- Connects one AC terminal of a potted rectifier to the tops of two diode cells; 41 A rms.
- Datum: the level of the cells' top contacts, z up, with the terminal at x = 0, y = -10.5.
- Contacts, 4 mm round, soldered from below: one at (0, -5.5). The other is at (3, 3), (5, 3) or (7, 3), depending on which of three places the part fills. One part must suit all three.
- Terminal: upright, M3 ring lug or soldered cable, screw at z = 13. Earthed bare metal begins at y = -14; 3 mm of air. Upward pull 40 N.
- Identical parts stand beside it at 15 mm pitch in x: 6 mm of air between terminals, 3 mm between buried parts.
- An end wall stands at x = 11 in one place.
- Resin fills up to z = 4.
- 300,000 a year.

One part has to reach three different second contacts, so its toe is made wide instead of exact. The contacts cover x = 1 to 9; the toe runs from 0.5 to 9.5 and stays clear of the end wall.

From the terminal the strap passes straight over the first contact, then cranks sideways to the toe. It is 7.5 mm wide and nowhere narrower in the crank: 41/6 = 6.8 A/mm² in 0.8 mm copper. Neighbouring straps stay more than 3 mm apart in the resin.

The blade is bent up from the same strip. At 7.5 mm wide it leaves 7.5 mm of air to the next terminal. Its outer face lies at y = -10.9, 3.1 mm from the bare metal, which leaves only 0.1 mm for error. A 3.4 mm hole takes the M3 screw.

Resin covers the foot by 3.2 mm and takes the cable's pull off the solder. Stamped copper ETP, nickel-plated, suits a flat part with one bend.

CAD program (FreeCAD, mm):

```python
"""Phase strap."""

import FreeCAD as App
import Part
from FreeCAD import Vector

FLOOR_Z = 16.2
STRIP_T, BEND_R, CORNER_R = 0.8, 0.8, 0.4
BLADE_W, BLADE_Y, BLADE_TOP = 7.5, 10.5, 35.6  # 3.1 of air to the earthed bare metal; IEC 60664-1 asks 3 for the 4 kV surge of 230/400 V mains
AC_PITCH = 15
HOLE_D, HOLE_DOWN = 3.4, 3.1  # ISO 273 clearance for an M3 screw and ring lug
NOTCH_D, NOTCH_DEPTH, NOTCH_DOWN = 1.8, 0.5, 5.6
NOTCH_X = BLADE_W / 2 + NOTCH_D / 2 - NOTCH_DEPTH
BEND_Y = -BLADE_Y + STRIP_T / 2 + BEND_R
INSULATOR_T = 0.6
CHIP_W = 5
CHIP_T = 0.3
DISC_D, DISC_T = 4, STRIP_T  # the copper discs soldered under and over each chip; the upper one's top is the contact
FOOT_R = 1.5
PLUS_Y, MINUS_Y = 5.5, -3  # the rows of chips as the rectifier counts y, half a turn from this part: here they lie at -5.5 and 3
STAGGER, MINUS_PITCH = 5, 13  # the second contact stands 5 aside in the middle place; at 13 pitch against the terminals' 15, it shifts by 2 in the outer ones
RAIL_Z = FLOOR_Z + INSULATOR_T
CHIP_Z = RAIL_Z + STRIP_T + DISC_T + CHIP_T / 2
STRAP_Z = CHIP_Z + CHIP_T / 2 + DISC_T


def strap_foot():
    # Over one plus chip, then cranked into a toe that covers any of the three minus chips
    half, toe_half = BLADE_W / 2, AC_PITCH - MINUS_PITCH + CHIP_W / 2
    knee, ankle, toe = DISC_D / 2 - PLUS_Y, -MINUS_Y - FOOT_R, -MINUS_Y + CHIP_W / 2
    return [Vector(half, BEND_Y, 0), Vector(half, -PLUS_Y, 0), Vector(STAGGER + toe_half, ankle, 0),
            Vector(STAGGER + toe_half, toe, 0), Vector(STAGGER - toe_half, toe, 0),
            Vector(-half, knee, 0), Vector(-half, BEND_Y, 0)]


foot = strap_foot()
height = BLADE_TOP - STRAP_Z

blade_x = (foot[0].x + foot[-1].x) / 2
root = STRIP_T + BEND_R

strip = Part.Face(Part.makePolygon(foot + [foot[0]])).extrude(Vector(0, 0, STRIP_T))
corners = [e for e in strip.Edges
           if e.BoundBox.ZLength > STRIP_T / 2 and e.CenterOfMass.y > BEND_Y + 0.01]
strip = strip.makeFillet(FOOT_R, corners)

bend_face = min(strip.Faces, key=lambda f: f.CenterOfMass.y)
bend = bend_face.revolve(Vector(0, BEND_Y, root), Vector(-1, 0, 0), 90)

blade = Part.makeBox(BLADE_W, STRIP_T, height - root,
                     Vector(blade_x - BLADE_W / 2, -BLADE_Y - STRIP_T / 2, root))
corners = [e for e in blade.Edges
           if e.CenterOfMass.z > height - 0.01 and abs(e.CenterOfMass.x - blade_x) > BLADE_W / 2 - 0.01]
blade = blade.makeFillet(CORNER_R, corners)
for x, down, diameter in [(0, HOLE_DOWN, HOLE_D), (-NOTCH_X, NOTCH_DOWN, NOTCH_D), (NOTCH_X, NOTCH_DOWN, NOTCH_D)]:
    blade = blade.cut(Part.makeCylinder(diameter / 2, 2 * STRIP_T,
                                        Vector(blade_x + x, -BLADE_Y - STRIP_T, height - down), Vector(0, 1, 0)))

result = strip.multiFuse([bend, blade]).removeSplitter()
Part.show(result)
```
